This is the lower contact of a vacuum interrupter for 12 kV. It carries the current when closed and one foot of the arc when opening.

- 630 A continuous; it interrupts 20 kA.
- A spring presses the closed pair together with 1.9 kN. The contacts meet at about 0.6 m/s and must not weld together.
- The fixed contact opposite is 44 mm across. Four slots, 2.5 mm wide, run in from its rim and end 10.7 mm from the axis. Where their middle line is 18 mm from the axis, it stands at 35° to the radius; seen from above, the slots lean anticlockwise on their way out. They make the arc travel round.
- Both feet of the arc must travel the same way round.
- The copper stem behind has a 26 mm shoulder and a pilot 11.9 mm across and 2.8 mm long. The whole interrupter passes through a vacuum brazing furnace.
- At assembly the contact passes through a 46 mm opening.
- 10,000 operations; 4,500 pieces a year.

Copper carries the current, and chromium keeps the faces from welding when they meet under load. The mixed powder is pressed and sintered under vacuum. The slots run straight through along the axis, so the die forms them and nothing has to be milled.

Their direction matters most. Seen along the axis, they must lie over the slots of the fixed contact; then both discs drive the arc the same way. As the two faces look at each other, this disc needs slots of the opposite hand. They run straight through, so the fixed contact's die forms them too, with the disc pressed the other way up. Only the punches, which form the hollow and the recess, are its own.

The disc is 44 mm across, like its partner, and passes the 46 mm opening with 1 mm a side. It is 8 mm thick. A hollow 1 mm deep and 26 mm across in the face keeps the centre from touching, so that the arc starts on the outer ring, where the slots can move it. A hollow of 16 mm is too small for that: the ring then begins 8 mm from the axis and the slots end at 10.7 mm, so the arc can start on a band 2.7 mm wide that has no slots. From there out to 13 mm, the stem's 26 mm shoulder bridges the slots from behind: the current reaches an arc there straight through the disc, and the slots can't steer it. So the hollow is as wide as the shoulder; on this disc alone that is enough, as the faces touch only where both have metal. The rim is rounded to 2 mm, because a sharp edge would raise the field.

A recess at the back, 12 mm across and 3 mm deep, centres the stem for brazing.

The model, in FreeCAD:

```python
"""Moving contact. Of the other hand: the pair's slots lie over each other, and both drive the arc the same way round."""

import FreeCAD as App
import Part
from FreeCAD import Vector

CONTACT_D = 44
CONTACT_T = 8
HOLLOW_D = 26  # as wide as the stem's shoulder, which bridges the slots from behind
Z = Vector(0, 0, 1)


def make_slot(length, width, height):
    """A slot along x, centred on the origin, rising from z = 0."""
    r = width / 2
    x = length / 2 - r
    wire = Part.Wire([
        Part.LineSegment(Vector(-x, -r, 0), Vector(x, -r, 0)).toShape(),
        Part.Arc(Vector(x, -r, 0), Vector(x + r, 0, 0), Vector(x, r, 0)).toShape(),
        Part.LineSegment(Vector(x, r, 0), Vector(-x, r, 0)).toShape(),
        Part.Arc(Vector(-x, r, 0), Vector(-x - r, 0, 0), Vector(-x, -r, 0)).toShape(),
    ])
    return Part.Face(wire).extrude(Vector(0, 0, height))


def make_disc():
    """With slots of the fixed contact's hand. The face lies on z = 0; slanted slots drive the arc round it."""
    outline = [(0, 1), (HOLLOW_D / 2 - 1, 1), (HOLLOW_D / 2, 0), (CONTACT_D / 2, 0), (CONTACT_D / 2, CONTACT_T), (6, CONTACT_T), (6, CONTACT_T - 3), (0, CONTACT_T - 3), (0, 1)]
    profile = Part.Face(Part.makePolygon([Vector(r, 0, z) for r, z in outline]))
    body = profile.revolve(Vector(0, 0, 0), Z, 360)
    rims = [e for e in body.Edges if isinstance(e.Curve, Part.Circle) and abs(e.Curve.Radius - CONTACT_D / 2) < 0.001]
    body = body.makeFillet(2, rims)

    slot = make_slot(20, 2.5, CONTACT_T)
    slot.rotate(Vector(0, 0, 0), Z, 35)
    slot.translate(Vector(18, 0, 0))
    slots = [slot.rotated(Vector(0, 0, 0), Z, angle) for angle in (0, 90, 180, 270)]
    return body.cut(slots).removeSplitter()


result = make_disc().mirror(Vector(0, 0, 0), Z)
Part.show(result)
```
